A toy launcher throws spinning foam discs, 35 mm across and 4.5 thick, at 9 m/s out of a flat track, and this is the right half of the muzzle that guides them out of the nose. Measured from the track's front end and the axis of the nose's 42.3 mm round opening, the track's floor lies 2.5 mm below the axis, its roof 3.3 above, and its side walls 18 to each side. The body's right half has a round boss, 5.4 mm at its tip and 5.8 at its root, pointing across the toy 9.3 mm ahead of the track's end and 14.5 above the axis; it must hold the muzzle against a child's 90 N pull. The left half meets this one on the middle plane and brings a 2.6 mm screw, 25.8 mm ahead and 13.5 below. Its well for that screw, 8.2 mm across, reaches 4.2 mm past the plane and takes the 5.4 mm tip of this half's boss in a socket, whose floor lies 3 mm past the plane. 50,000 are needed a year.

The disc must not touch an edge on its way out, and the muzzle must stay in when pulled. I mould the half in ABS, open toward the middle plane, so one core forms mouth, barrel and side ports.

The outside is 42 mm across, 0.15 clear of the opening all round. The barrel is 7 mm high at the middle and about 38 wide over both halves, which leaves a spinning disc room. At the rear it flares to 8.7 mm, so a small step between track and muzzle can't catch a disc. Floor and roof are 1.5 mm walls inside a hollow tube, which avoids thick sections.

The body's boss passes through a 6.1 mm hole in the flank. If each half takes 45 N, the hole's edge sees 45 / (6.1 x 1.5) = 5 MPa. The screw's boss stands in the hollow of the tube below the barrel, clear of the discs. A sight stands on top and a lug hangs below.

CAD program (CadQuery, mm):

```python
"""Right muzzle. x is the toy's left, y runs to its tail, z is up.
The track's front end lies at y = -216.7, and the axis of the nose's opening at x = 0, z = 48."""

import math
import cadquery as cq

THIN = 1.5
DRAFT = 1
RIB_DRAFT = 0.6
PILOT = 2.15  # at its mouth
BOSS = 5.4
GILL_DEEP = 0.7
MUZZLE_PIN = (-226, 62.5)
BORE_Z = 48
MUZZLE_D, MUZZLE_FRONT, MUZZLE_REAR = 42, -265, -217
BARREL_FLOOR, BARREL_ROOF = 45, 52
MOUTH_HALF, MOUTH_DEEP, RIM_PROUD = 10, 9, 1
PORT_H, PORT_Y, PORT_L, NOTCH_L = 5.4, -246, 14, 6
MUZZLE_SCREW = (-242.5, 34.5, 15, -3)
SIGHT = [(-263, 66), (-256.5, 84), (-252, 84), (-251.5, 79), (-243, 66)]
SIGHT_PANEL = [(-259.6, 69.3), (-254.4, 81.5), (-247, 69.3)]
SIGHT_EYE = [(-256, 69.8), (-255.6, 75.5), (-252, 75.5), (-249.3, 69.8)]
SIGHT_HALF = 2
LUG = ([(-256, 32), (-256, 20), (-246, 19.5), (-245, 32)], 10)
LUG_BEVEL = cq.Plane(origin=(10, -256, 23), xDir=(0, 1, 0), normal=(3.5, 0, -4))
LUG_TAIL = ([(-250, 33), (-250, 22.5), (-232.5, 22.5), (-232.5, 33)], 8)


def sense(points):
    """1 if the polygon runs anticlockwise, else -1."""
    return 1 if sum(a[0] * b[1] - b[0] * a[1] for a, b in zip(points, points[1:] + points[:1])) > 0 else -1


def corners(u0, u1, v0, v1, grow=0):
    return [(u0 - grow, v0 - grow), (u1 + grow, v0 - grow), (u1 + grow, v1 + grow), (u0 - grow, v1 + grow)]


def inset(points, by):
    """The polygon with every side moved inward."""
    sides = list(zip(points, points[1:] + points[:1]))
    way = sense(points)
    normals = [(way * (a[1] - b[1]) / math.dist(a, b), way * (b[0] - a[0]) / math.dist(a, b)) for a, b in sides]
    return [tuple(p[i] + by * (m[i] + n[i]) / (1 + m[0] * n[0] + m[1] * n[1]) for i in (0, 1))
            for p, m, n in zip(points, normals[-1:] + normals, normals)]


def tan(angle):
    return math.tan(math.radians(angle))


def side(x):
    """Workplane of the side view, at x."""
    return cq.Workplane("YZ", origin=(x, 0, 0))


def pad(points, start, end, angle=DRAFT):
    """The side view's polygon raised from start to end, narrowing by the draft angle (widening if it is negative)."""
    base = [cq.Vector(start, *p) for p in points]
    top = [cq.Vector(end, *p) for p in inset(points, abs(end - start) * tan(angle))]
    walls = [[a, b, c, d] for a, b, c, d in zip(base, base[1:] + base[:1], top[1:] + top[:1], top)]
    faces = [cq.Face.makeFromWires(cq.Wire.makePolygon(ring, close=True)) for ring in [base, top] + walls]
    return cq.Workplane(obj=cq.Solid.makeSolid(cq.Shell.makeShell(faces)))


def rounded(points, radius):
    return cq.Sketch().polygon(points + points[:1]).vertices().fillet(radius)


def turned(profile, at):
    """A profile of (radius, height) revolved about the line along x through at."""
    return (
        cq.Workplane("XY", origin=(0, *at))
        .polyline([(height, radius) for radius, height in profile])
        .close()
        .revolve(360, (0, 0, 0), (1, 0, 0))
    )


def peg(at, d, start, end, angle=RIB_DRAFT):
    """A round boss or core pin, d across at start, narrowing toward end (widening if the angle is negative)."""
    return turned([(0, start), (d / 2, start), (d / 2 - abs(end - start) * tan(angle), end), (0, end)], at)


def pilot(at, mouth, floor):
    """Hole for a thread-forming screw, with its lead-in."""
    lead = math.copysign(0.4, floor - mouth)
    return turned([(0, mouth), (PILOT / 2 + 0.3, mouth), (PILOT / 2, mouth + lead),
                   (PILOT / 2 - abs(floor - mouth) * tan(RIB_DRAFT), floor), (0, floor)], at)


def block(form, inward=0):
    """One block of a clamshell half, or the room in it."""
    points, half = form
    return pad(inset(points, inward), 0, half - inward)


def barrel(d):
    return (
        cq.Workplane("XZ", origin=(0, MUZZLE_REAR + 5, BORE_Z))
        .circle(d / 2)
        .extrude(MUZZLE_REAR - MUZZLE_FRONT + 10)
    )


def muzzle_skin(inward=0):
    bevel = cq.Workplane(LUG_BEVEL).workplane(offset=-inward).rect(60, 60).extrude(20)
    return (
        barrel(MUZZLE_D - 2 * inward)
        .union(block(LUG, inward).cut(bevel))
        .union(block(LUG_TAIL, inward))
        .intersect(pad(corners(MUZZLE_FRONT, MUZZLE_REAR, 0, 90, -inward), 0, MUZZLE_D))
    )


face, step, low, high = MUZZLE_FRONT + RIM_PROUD, MUZZLE_FRONT + MOUTH_DEEP, BORE_Z - MOUTH_HALF, BORE_Z + MOUTH_HALF
mouth = [(face - 9, 20), (face, 20), (face, low), (step, low), (step, BARREL_FLOOR), (MUZZLE_REAR - 3, BARREL_FLOOR),
         (MUZZLE_REAR + 4, BARREL_FLOOR - 2), (MUZZLE_REAR + 4, BARREL_ROOF + 2), (MUZZLE_REAR - 3, BARREL_ROOF),  # lead-in
         (step, BARREL_ROOF), (step, high), (face, high), (face, 76), (face - 9, 76)]
bore = barrel(MUZZLE_D - 2 * THIN)
baffles = pad(inset(mouth, -THIN), -1, MUZZLE_D / 2, -RIB_DRAFT)

# raised lines
line_front, line_rear = MUZZLE_FRONT + 4, -233
lines = (
    side(17)
    .pushPoints([((line_front + line_rear) / 2, z) for z in (low, high)])
    .rect(line_rear - line_front, 1.2)
    .extrude(2.3)
)

notch_front, notch_rear = MUZZLE_FRONT - 5 - PORT_H / 2, MUZZLE_FRONT + NOTCH_L
notch = side(15).center((notch_front + notch_rear) / 2, BORE_Z).slot2D(notch_rear - notch_front, PORT_H).extrude(10)
port = side(15).center(PORT_Y, BORE_Z).slot2D(PORT_L, PORT_H).extrude(10)
eye = side(-1).placeSketch(rounded(SIGHT_EYE, 0.4)).extrude(6)
panel = side(SIGHT_HALF - GILL_DEEP).placeSketch(rounded(SIGHT_PANEL, 0.4)).extrude(GILL_DEEP + 0.2, taper=-5)

# Boss of the closing screw, ended inside the wall, and its hole
y, z, skin, meet = MUZZLE_SCREW
boss = peg((y, z), BOSS, -meet, skin + 12, -RIB_DRAFT).intersect(muzzle_skin(THIN / 2))
hole = pilot((y, z), -meet, skin - 2.5)

half = (
    muzzle_skin()
    .union(pad(SIGHT, 0, SIGHT_HALF, 5))
    .union(lines)
    .cut(muzzle_skin(THIN).cut(baffles))
    .cut(pad(mouth, -1, MUZZLE_D / 2, RIB_DRAFT).intersect(bore))
    .cut(notch)
    .cut(port)
    .cut(eye)
    .cut(panel)
    .cut(peg(MUZZLE_PIN, BOSS + 0.8, 2, 25, RIB_DRAFT / 2))
    .union(boss)
    .cut(hole)
)

result = half.mirror("YZ")
```
